- Job: guides one end of a hoist trolley's load bolt where it passes through a side plate, and keeps that plate square to the bolt.
- Side plate: S355, 10 mm thick, with a 27.5 mm hole. The bush stands on its inner face, which is the datum, and never has to come off it.
- Bolt: 27 mm, plain here, slid through when the trolley is built.
- Loose spacers, 56 mm outside, are clamped against the bush's free end. Plate and hanger are 110 mm apart; keep at least 60 mm of that for spacers.
- The beam's underside is 41 mm above the bolt's axis.
- Load: 6.9 kN across the bolt, at the heavier end.
- Indoor workshops, some splashing.
- 12,000 a year.

The 10 mm plate alone would guide the bolt badly: 0.5 mm of play over 10 mm lets the plate lean almost 3° before the nuts are tight. A 40 mm bush makes the guided length 50 mm and cuts that to about 0.6°. It leaves 70 mm for spacers.

The bore is 27.5 mm, to line up with the plate's hole. The outside is 44 mm, which gives an 8.25 mm wall to weld to and an end face that the 56 mm spacers cover fully. It also stays 19 mm below the beam.

S355 matches the plate and welds to it without special care. The bush is turned from tube, so little is cut from the bore, and both ends are faced square because the spacer stack is clamped on one of them. All edges have 0.5 mm chamfers.

The part in build123d (millimetres):

```python
"""Plate bush."""

from build123d import *

BOLT_D = 27
BUSH_D, BUSH_L, BOLT_HOLE = 44, 40, BOLT_D + 0.5


def outline(*corners):
    """A polygon from corners (x, y), (x, y, radius) or (x, y, -chamfer)."""
    if sum(a[0] * b[1] - a[1] * b[0] for a, b in zip(corners, corners[1:] + corners[:1])) < 0:
        corners = corners[::-1]
    with BuildSketch() as shape:
        Polygon(*[c[:2] for c in corners], align=None)
        for x, y, size in (c for c in corners if len(c) == 3):
            (fillet if size > 0 else chamfer)(shape.vertices().sort_by_distance((x, y, 0))[0], abs(size))
    return shape.sketch


def turned(*corners, mode=Mode.ADD):
    """Revolves an outline of (radius, z) about Z."""
    revolve(Plane.XZ * outline(*corners), Axis.Z, mode=mode)


def sleeve(outer, inner, start, end, edge=0.5, lead=0.5):
    """The section of a ring with chamfered edges."""
    return [(inner / 2, start, -lead), (outer / 2, start, -edge), (outer / 2, end, -edge), (inner / 2, end, -lead)]


PLATE_BUSH = sleeve(BUSH_D, BOLT_HOLE, 0, BUSH_L)
section = PLATE_BUSH

with BuildPart() as part:
    turned(*section)

result = part.part
```
